To turn a robot's tool, a 25 mm wide 5GT belt from a 16-tooth pinion drives this pulley at 1 : 3.75, with up to 34 N m at the pulley. It is fixed to a rotating nut whose face, the datum, is 54 mm across, with a centring boss 32 mm in diameter and 2.5 mm high and six M5 threads, 12 mm deep, on a 44 mm circle. A 25 mm shaft passes through the middle. The belt's mid-plane lies 8.5 mm above the nut's face; fixed screw heads round the nut reach up to 7 mm below that face. The pinion has flanges that guide the belt. The drive runs dry under a cover, and 300 pulleys are needed yearly.

The ratio asks for 16 × 3.75 = 60 teeth. Pulley bar in 6061-T6 is sold with such teeth already hobbed, so the piece is sawn off, bored and drilled, with no gear cutting.

The toothed face is 27 mm long, 1 mm more than the belt on each side, and needs no flanges because the pinion guides the belt.

To centre it on the belt, the pulley must run from 5 mm below the nut's face to 22 mm above. A 56 mm recess, 5 mm deep, lets it reach over the nut. It then clears the fixed screw heads by 2 mm.

The 32 mm bore centres on the nut's boss. Six M5 screws in 5.5 mm holes carry the torque by friction. They are tightened to about 6 kN each: their heads then press the aluminium with about 230 MPa, below its yield of 275, where 10 kN would sink them in. That holds 6 × 6,000 × 0.1 × 0.022 = 79 N m against 34.

The part in build123d (millimetres):

```python
"""Spline pulley."""

import math
from collections import namedtuple
from build123d import *

DOWN = (0, 0, -1)
PITCH = {2.5: 0.45, 3: 0.5, 4: 0.7, 5: 0.8, 6: 1, 8: 1.25, 10: 1.5, 12: 1.75}  # ISO 261 coarse
CORE = {2.5: 2.05, 3: 2.5, 4: 3.3, 5: 4.2, 6: 5, 8: 6.8, 10: 8.5, 12: 10.2}  # tap drills
CLEAR = {2.5: 2.9, 3: 3.4, 4: 4.5, 5: 5.5, 6: 6.6, 8: 9, 10: 11}  # ISO 273 medium
DRILL_POINT = 140
Holes = namedtuple("Holes", "kind d points way depth through", defaults=[False])  # kind: drill, tap, ream or flat (a counterbore)


class Radius(float):
    """The size of a square outside corner of a turned profile that is rounded instead of chamfered."""


def ring(pcd, count, start=0.0, x=0.0):
    return [(x + pcd / 2 * math.cos(a), pcd / 2 * math.sin(a)) for a in (math.radians(start + 360 * k / count) for k in range(count))]


def level(points, z):
    return [(x, y, z) for x, y in points]


def tangents(circles):
    """Direction of the outward normal on each straight of a line drawn anticlockwise round circles (x, y, r); r < 0 is a hollow curve."""
    return [math.atan2(b[1] - a[1], b[0] - a[0]) - math.acos((a[2] - b[2]) / math.dist(a[:2], b[:2])) for a, b in zip(circles, circles[1:] + circles[:1])]


Nut = namedtuple("Nut", "d tail boss pcd screw")
SPLINE_NUT = Nut(54, 52, 32, 44, 5)
SCREW_NUT = Nut(50, 39, 28, 38, 6)
Tooth = namedtuple("Tooth", "pitch land deep back groove tip mouth")  # land: from the pitch line in to the pulley's rim; groove and tip are radii
GT5, GT3 = Tooth(5, 0.57, 1.97, 1.2, 1.44, 0.48, 4), Tooth(3, 0.38, 1.17, 0.85, 0.85, 0.25, 2.3)  # 5GT and 3GT: they carry 28 and 20 N a mm of width
Stage = namedtuple("Stage", "tooth small large belt wide z")
LIFT_STAGE, ROLL_FIRST, ROLL_SECOND = Stage(GT5, 28, 36, 74, 15, 351), Stage(GT3, 24, 96, 115, 12, 328.5), Stage(GT5, 16, 60, 80, 25, 307.5)


def pitch_radius(tooth, teeth):
    return teeth * tooth.pitch / math.tau


def outline(circles, z=0.0, grow=0.0):
    """The face inside the line round the circles, at height z, larger all round by grow."""
    if len(circles) == 1:
        return Face(Wire.make_circle(circles[0][2] + grow, Plane((*circles[0][:2], z))))
    normals, edges = tangents(circles), []
    on = lambda c, a: (c[0] + (c[2] + grow) * math.cos(a), c[1] + (c[2] + grow) * math.sin(a), z)
    for k, c in enumerate(circles):
        before, after = normals[k - 1], normals[k]
        turn = (after - before) % math.tau - math.tau * (c[2] < 0)
        edges += [Edge.make_three_point_arc(on(c, before), on(c, before + turn / 2), on(c, after)), Edge.make_line(on(c, after), on(circles[(k + 1) % len(circles)], after))]
    return Face(Wire(edges))


def pad(circles, z0, z1, grow=0.0, mode=Mode.ADD):
    extrude(outline(circles, z0, grow), amount=abs(z1 - z0), dir=(0, 0, z1 - z0), mode=mode)


def corners(profile):
    """The points (r, z) of a profile whose corners may carry a third number, their chamfer or Radius."""
    points = []
    for before, point, after in zip(profile[-1:] + profile[:-1], profile, profile[1:] + profile[:1]):
        ways = [tuple((q - p) / math.dist(point[:2], other[:2]) for p, q in zip(point[:2], other)) for other in (before, after)]
        points += [(point[0] + point[2] * r, point[1] + point[2] * z) for r, z in ways] if len(point) > 2 else [point]
    return points


def half_section(profile):
    rounded = [point for point in profile if isinstance(point[-1], Radius)]
    face = Face(Wire.make_polygon([(r, 0, z) for r, z in corners([point[:2] if point in rounded else point for point in profile])]))
    for r, z, size in rounded:
        face = face.fillet_2d(size, [face.vertices().sort_by_distance((r, 0, z))[0]])
    return face


def facing(point, way):
    """The place at a point whose z runs along way."""
    return Plane(point, x_dir=(0, 1, 0) if abs(way[2]) < 0.5 and abs(way[1]) < 1e-9 else (1, 0, 0) if abs(way[2]) > 0.5 or abs(way[0]) < 1e-9 else (0, 0, 1), z_dir=way).location


def sink(*hole_sets):
    """Cuts holes. A blind thread is drilled three pitches deeper, a blind reamed hole 1.5 deeper; both end in the drill's point."""
    tools = []
    for holes in hole_sets:
        r, deep = holes.d / 2, holes.depth
        pilot, extra = (CORE[holes.d] / 2, 3 * PITCH[holes.d]) if holes.kind == "tap" else (r - 0.1, 1.5) if holes.kind == "ream" else (r, 0)
        tip = pilot / math.tan(math.radians(DRILL_POINT / 2))
        end = [(0, deep)] if holes.through or holes.kind == "flat" else [(pilot, deep), (pilot, deep + extra)] * bool(extra) + [(0, deep + extra + tip)]
        tool = Solid.revolve(half_section([(0, 0), (r, 0), (r, deep), *end]), 360, Axis.Z)
        tools += [facing(point, holes.way) * tool for point in holes.points]
    add(tools, mode=Mode.SUBTRACT)


def groove(tooth, x, y, out, bent):
    """The circles of one groove and the tips beside it, under a point of the pitch line whose normal has the angle out, where that line has the radius bent."""
    tips = tooth.land + tooth.tip
    tips += (tooth.mouth / 2) ** 2 / (2 * (bent - tips))
    circles = [(tips, -tooth.mouth / 2, tooth.tip), (tooth.land + tooth.deep - tooth.groove, 0, -tooth.groove), (tips, tooth.mouth / 2, tooth.tip)]
    return [(x - under * math.cos(out) - along * math.sin(out), y - under * math.sin(out) + along * math.cos(out), r) for under, along, r in circles]


def toothed(tooth, teeth):
    """The circles of a pulley's outline; one groove lies on +x."""
    r = pitch_radius(tooth, teeth)
    return [circle for x, y in ring(2 * r, teeth) for circle in groove(tooth, x, y, math.atan2(y, x), r)]


SPLINE_PULLEY_Z, SCREW_PULLEY_Z = (-5, 22), (0, 18)
SPLINE_RIM, SCREW_RIM, WHEEL_RIM = (pitch_radius(stage.tooth, stage.large) for stage in (ROLL_SECOND, LIFT_STAGE, ROLL_FIRST))
SPLINE_PULLEY_PROFILE = [(SPLINE_NUT.boss / 2, 0, 0.5), (SPLINE_NUT.d / 2 + 1, 0), (SPLINE_NUT.d / 2 + 1, SPLINE_PULLEY_Z[0], 0.5), (SPLINE_RIM, SPLINE_PULLEY_Z[0]),
                         (SPLINE_RIM, SPLINE_PULLEY_Z[1]), (SPLINE_NUT.boss / 2, SPLINE_PULLEY_Z[1], 0.5)]
SPLINE_PULLEY_HOLES, SCREW_PULLEY_HOLES = ([Holes("drill", CLEAR[nut.screw], level(ring(nut.pcd, 6), top), DOWN, top, True)] for nut, top in ((SPLINE_NUT, SPLINE_PULLEY_Z[1]), (SCREW_NUT, SCREW_PULLEY_Z[1])))


def large_pulley(stage, ends, profile, *hole_sets):
    with BuildPart() as pulley:
        pad(toothed(stage.tooth, stage.large), *ends)
        revolve(half_section(profile), Axis.Z, mode=Mode.INTERSECT)
        sink(*hole_sets)
    return pulley.part


result = large_pulley(ROLL_SECOND, SPLINE_PULLEY_Z, SPLINE_PULLEY_PROFILE, *SPLINE_PULLEY_HOLES)
```
